A teaching robot needs a flat top on which schools mount their own electronics. Measure x forward from the rear pair of fixing points and y from the centreline.

- It rests on two side flanges at y 62 and beyond, running from x -11 to 137. The flanges have M3 threads at x 0 and 125, y ±59.5; around these they widen inward to y 52.
- Tracks run on both sides, from y 76 outward.
- Payload 5 kg (50 N), centred as far forward as x 115.
- Boards of many patterns, on M3 screws with nuts beneath.
- One standard hobby servo, body 40 x 20 mm, screws at 48 x 10 mm.
- Power plugs of 10.2 x 5.2 mm must pass through.
- The top must be free of projections, since loads lie flat on it.
- Indoor use, bare hands. Yearly need: 3,000.

Boards of unknown pattern call for slots instead of holes. I use a flat 2 mm plate of 5052-H32, 150 x 134 mm, laser cut: the slots then need no tools and can be changed at will. They are 3.2 mm wide for M3 and run both along and across.

The outermost slots lie at y ±58.5. An M3 nut is 6.4 mm over its corners, so it still seats beside the flange, which begins at y 62.

The servo opening is 20.5 x 41 mm, with a notch at each end. The notch's corners, rounded to 4.2 mm across, take the servo's screws on washers. A 36 x 14 mm window with cut corners passes the plugs.

The four fixing holes are countersunk to 6.3 mm, which puts the heads flush. That takes 1.35 mm of the thickness; a 1.5 mm sheet would be left with a knife edge. The plate is tumbled to break its edges, then anodised. Flexing under the full load is to be tested.

The part in FreeCAD (millimetres):

```python
"""Top deck.

x runs forward from a point 115 mm ahead of the rear fixing holes, so the brief's x is this x plus 115; y = 0 is the centreline, the underside lies on z = 0.
"""

import FreeCAD as App
import Part
from FreeCAD import Vector

SHEET = 2
M3_CLEAR = 3.6  # coarse series, for holes that meet across bends
M3_SINK = 6.3
SLOT_W = 3.2  # the slots take M3 board screws
DECK_X, DECK_HALF, DECK_CORNER = (-127, 23), 67, 3
DECK_SCREW_X, DECK_SCREW_Y = (-115, 10), 59.5
EDGE_SLOT_Y = 58.5
DECK_LONG_SLOTS = [  # y, from x, to x
    *[(y, *x) for y in (-EDGE_SLOT_Y, EDGE_SLOT_Y) for x in ((-103, -53.5), (-46, -1))], (EDGE_SLOT_Y - 5.5, -76, -60), (32.5, -76, -60), (27, -76, -60),
    (12.5, -88, -63.5), (7, -88, -63.5), (0, -76, -64.5), (-15.5, -76, -60), (-21, -76, -61), (-34.5, -92.5, -60),
    (-34.5, -46, 5), (-47.5, -31.5, -10.5), (12.5, -24, -6.5), (7, -18, 3), (0, -24, -12.5)]
DECK_CROSS_SLOTS = [(-102, -43, 43), (-56, -43, 43), (-9, -28, -7.5), (14.5, -48, -4), (14.5, 4, 48)]  # x, from y, to y
SERVO_X, SERVO_BODY, SERVO_HOLES, SERVO_HOLE_D = -39.5, (20.5, 41), (10, 48), 4.2  # standard hobby servo: 40 x 20 body, screws 48 x 10
PLUG_WINDOW_AT, PLUG_WINDOW, PLUG_WINDOW_CORNER = (-13, 45), (36, 14), 4.5
SIDES = (-1, 1)  # right, left


def slot(start, end, width=SLOT_W):
    """A slot from end to end."""
    a, b = Vector(*start), Vector(*end)
    r = width / 2
    along = (b - a).normalize() * r
    across = Vector(-along.y, along.x, 0)
    p, q = a + along, b - along  # centres of the round ends
    wire = Part.Wire([
        Part.LineSegment(p - across, q - across).toShape(),
        Part.Arc(q - across, b, q + across).toShape(),
        Part.LineSegment(q + across, p + across).toShape(),
        Part.Arc(p + across, a, p - across).toShape(),
    ])
    return Part.Face(wire).extrude(Vector(0, 0, SHEET))


def block(centre, size):
    """A box through the sheet, centred in x and y."""
    return Part.makeBox(size[0], size[1], SHEET, Vector(centre[0] - size[0] / 2, centre[1] - size[1] / 2, 0))


def upright_edges(shape):
    return [e for e in shape.Edges if e.BoundBox.ZLength > SHEET / 2]


DECK_SCREWS = [(x, s * DECK_SCREW_Y) for s in SIDES for x in DECK_SCREW_X]

deck = block((sum(DECK_X) / 2, 0), (DECK_X[1] - DECK_X[0], 2 * DECK_HALF))
deck = deck.makeFillet(DECK_CORNER, upright_edges(deck))

for y, x0, x1 in DECK_LONG_SLOTS:
    deck = deck.cut(slot((x0, y), (x1, y)))
for x, y0, y1 in DECK_CROSS_SLOTS:
    deck = deck.cut(slot((x, y0), (x, y1)))

servo = block((SERVO_X, 0), SERVO_BODY)
deck = deck.cut(servo.makeFillet(1, upright_edges(servo)))
deck = deck.cut(block((SERVO_X, 0), SERVO_HOLES))
servo_slot_end = (SERVO_HOLES[1] + SERVO_HOLE_D) / 2
for s in SIDES:
    x = SERVO_X + s * SERVO_HOLES[0] / 2
    deck = deck.cut(slot((x, -servo_slot_end), (x, servo_slot_end), SERVO_HOLE_D))

window = block(PLUG_WINDOW_AT, PLUG_WINDOW)
deck = deck.cut(window.makeChamfer(PLUG_WINDOW_CORNER, upright_edges(window)))

for x, y in DECK_SCREWS:
    deck = deck.cut(Part.makeCylinder(M3_CLEAR / 2, SHEET, Vector(x, y, 0)))
    # 90 degree countersink, open at the top face
    deck = deck.cut(Part.makeCone(0, M3_SINK / 2, M3_SINK / 2, Vector(x, y, SHEET - M3_SINK / 2)))

result = deck.removeSplitter()
Part.show(result)
```
